A disposable disc filter plugs from below into a fixed air socket, and this part holds it there and seals the joint. Heights are from the disc's upper face: the filter's Luer hub is 6.5 mm across and 8 mm long, with lock lugs 7.8 mm across near its end, while the socket's bore starts at 1.5 mm, is 12.5 mm wide up to 2.5 mm, opens to 13.0 mm at 2.9 mm and eases to 12.8 mm at a flat roof at 10 mm, which has a 3 mm air hole. Pipettes push the filter upward with 20 N and the air reaches 0.06 MPa; at each change the filter is pulled out by hand with less than 10 N while this part stays behind, and 20,000 are needed a year.

The filter must come out easily and the seat must not, so the seat is held more firmly outside than it grips inside. Silicone makes both seals without separate rings, and compression moulding gives the whole shape in one piece.

Outside, the body is 13.3 mm across, 0.3 to 0.5 mm over the socket's bore. Below 2.5 mm it steps in to 12.8 mm, and this shoulder rests behind the socket's narrow entry, which holds the seat back when the filter is pulled.

Inside, a lip of 5.9 mm, 2 mm high, grips the 6.5 mm hub. It is sloped on both sides so that the lugs can pass. Above it the bore widens to 8.4 mm and clears them. A 2 mm roof with a 3 mm hole lies between the hub's end and the socket.

The seat is 10.2 mm high in a space of 10, so the disc squeezes its rim by 0.2 mm. If the rim alone takes the pipette's push, it bears 20 N / 73 mm² = 0.27 MPa.

CAD program (FreeCAD, mm):

```python
"""Filter seat. A narrow lip grips the filter's hub; the bore above it clears Luer lock lugs."""

import FreeCAD as App
import Part
from FreeCAD import Vector

FILTER_HUB = 6.5
LUER_L = 8
LUER_LUGS = 7.8
SEAT_D = 13
SEAT_H = 10
BEAD, BEAD_Z = 0.25, 2.5  # keeps the filter seat in the socket


def turned(*profile):
    """A solid about Z from (radius, z) corners."""
    points = [Vector(x, 0, z) for x, z in profile]
    face = Part.Face(Part.makePolygon(points + points[:1]))
    return face.revolve(Vector(0, 0, 0), Vector(0, 0, 1), 360)


r, grip, bore = SEAT_D / 2 + 0.15, FILTER_HUB / 2 - 0.3, LUER_LUGS / 2 + 0.3

result = turned((bore, -0.2), (r - BEAD, -0.2), (r - BEAD, BEAD_Z), (r, BEAD_Z + 0.4), (r, SEAT_H - 0.6), (r - 0.6, SEAT_H), (1.5, SEAT_H), (1.5, LUER_L),
              (bore, LUER_L), (bore, 5), (grip, 4), (grip, 2), (bore, 0.5))
Part.show(result)
```
